Each end of a trolley's upper frame is a closed steel box, 640 mm wide, 180 mm long and 100 mm deep. A swivel hub passes through it and carries that end of the trolley. This part is the box's top, and also its bottom.

- Hub: 70 mm in diameter, on the centre line, 80 mm from the box's outer end.
- A folded band closes the outer end and sides; its outer corners have a 15 mm radius. A flat back closes the inner end.
- Two rails, 590 mm between centres, meet the inner end.
- The hub pulls up with 9 kN at worst.
- A buffer strikes the outer end with 7.5 kN.
- 48 a year.

The box works as a beam between the two rails, with the hub's 9 kN in the middle: 9 x 0.59 / 4 = 1.33 kN m. Top and bottom carry this as a pair of forces 95 mm apart, 14 kN each. Beside the hub's hole, 110 mm of a 5 mm plate is left, so S235 sees about 25 MPa.

A laser-cut blank of 640 x 180 mm does it with no bends. The outer corners have a 15 mm radius to follow the band, and the inner ones stay square for the back and rails. The hub's hole is 70.3 mm, so the hub slides through both plates before welding. A 5 mm hole vents the closed box. One shape serves top and bottom.

CAD program (build123d, mm):

```python
"""Head plate. The origin is the hub's centre, and the box's outer end lies at y = -80."""

from build123d import *

VENT_D = 5
HEAD = (640, 180, 100)
HEAD_R = 15
HEAD_PLATE_T = 5
PIVOT_IN = 100
HUB_SEAT = 70

with BuildPart() as sheet:
    with BuildSketch() as outline:
        with Locations((0, PIVOT_IN)):
            Rectangle(HEAD[0], HEAD[1], align=(Align.CENTER, Align.MAX))
        fillet(outline.vertices().group_by(Axis.Y)[0], HEAD_R)
        Circle(HUB_SEAT / 2 + 0.15, mode=Mode.SUBTRACT)
        with Locations((HEAD[0] / 4, PIVOT_IN - 20)):
            Circle(VENT_D / 2, mode=Mode.SUBTRACT)
    extrude(amount=HEAD_PLATE_T)

result = sheet.part
```
